When a turntable isn't playing, its arm is parked here and must not swing loose if the player is moved. Heights count from the top of the bracket underneath, sideways distances from the parked tube's axis.

- Tube: anodised, tapering from 18.75 to 18.1 mm over 12 mm of length; its axis is 34.8 mm high and rises 1.5 degrees towards the thin end.
- The tube comes in sideways from the platter's side, and must stop on the axis given.
- The owner pulls it out with 1 to 2 N at the arm's head, 233 mm from the pivot. This rest is 70 mm from the pivot.
- Bracket: 6 mm thick, on the side away from the platter, with M3 x 12 screws from below at 10.5 and 18.5 mm.
- Must not scratch the tube. Thousands of parkings; 300 a year.

A springy clip that is kind to an anodised tube suggests plastic, and 300 a year doesn't pay for a mould. So I mill the whole profile from 12 mm acetal plate, with the clip as part of it.

The shape is an open jaw. Its floor, back and roof touch the tube at its thicker end, so the tube stops on its axis. A post 3.5 mm thick carries the roof, a finger 1.6 mm thick. Near its tip a barb hangs 1 mm down, with slopes on both sides for the way in and out.

The finger has to rise by that 1 mm. Over a free length of about 11.8 mm the strain is at most 1.5 × 1.6 × 1/11.8² = 1.7%, which acetal bears again and again. I estimate about 1.5 N at the arm's head; that is to be tested.

The foot is 17 mm wide and stands to the outer side, over the two screws. Its M3 threads are 8 mm deep for the 6 mm that reach in.

CAD program (CadQuery, mm):

```python
"""Arm rest. The cued tube snaps in under the barb of a springy finger, with about 1.5 N at the headshell."""

from math import radians, tan
import cadquery as cq

PITCH = {2.5: 0.45, 3: 0.5, 4: 0.7, 5: 0.8, 6: 1, 8: 1.25}
RUNOUT = 1.6
TOP_Z = 100
PLATTER_H = 33
PLATTER_Z = 104
BASE_H = 10
BRACKET_T = 6
ARM_ADJUST = 3
BRACKET_Z = TOP_Z + BASE_H + ARM_ADJUST
DECK_Z = BRACKET_Z + BRACKET_T
CUED = 1.5
SHELL_TOP = 7
SHELL_T = 2
CARTRIDGE_H = 18
RECORD_T = 2
ARM_Z = PLATTER_Z + PLATTER_H + RECORD_T + CARTRIDGE_H + SHELL_T - SHELL_TOP  # the tube plays level
TUBE_START = 13
TUBE_END = 180
TUBE_D = 21.5
TUBE_TIP_D = 12.5
TAPER = (TUBE_D - TUBE_TIP_D) / (TUBE_END - TUBE_START)
REST_Y, REST_T, REST_FOOT = -70, 12, (6, 23)
REST_POST, FINGER_T, BARB = 3.5, 1.6, 1
REST_SCREWS = [(x, REST_Y) for x in (10.5, 18.5)]


def tube_radius(along):
    return (TUBE_D - TAPER * (along - TUBE_START)) / 2


def tube_height(along, side):
    """The top (1) or underside (-1) of the cued tube."""
    return ARM_Z + along * tan(radians(CUED)) + side * tube_radius(along)


def tapped(m, depth, *places):
    """Blind threads that run up from their places on the underside."""
    holes = cq.Workplane("XY").pushPoints(places)
    thread = holes.circle(m / 2).extrude(depth)
    drill = holes.circle((m - PITCH[m]) / 2).extrude(depth + RUNOUT * PITCH[m])
    return thread.union(drill)


REST_BACK = tube_radius(-REST_Y - REST_T / 2)
REST_FLOOR, REST_ROOF = (tube_height(-REST_Y - REST_T / 2, side) - DECK_Z for side in (-1, 1))

(x0, x1), post, top = REST_FOOT, REST_BACK + REST_POST, REST_ROOF + FINGER_T
finger = [(-8, top), (-8, REST_ROOF + 0.6), (-4.8, REST_ROOF - BARB), (-4.4, REST_ROOF - BARB), (-2.1, REST_ROOF)]
side = [(x0, 0), (x1, 0), (x1, 18), (post, 23), (post, top), *finger, (REST_BACK, REST_ROOF),
        (REST_BACK, REST_FLOOR), (-5, REST_FLOOR), (-8, REST_FLOOR - 1), (-8, REST_FLOOR - 3), (x0, 14)]

result = (
    cq.Workplane("XZ")
    .polyline(side).close()
    .extrude(REST_T / 2, both=True)
    .edges("|Y")
    .filter(lambda e: e.Center().x > 0 and e.Center().z > 1)
    .fillet(2.2)
    .cut(tapped(3, 8, *[(x, 0) for x, _ in REST_SCREWS]))
)
```
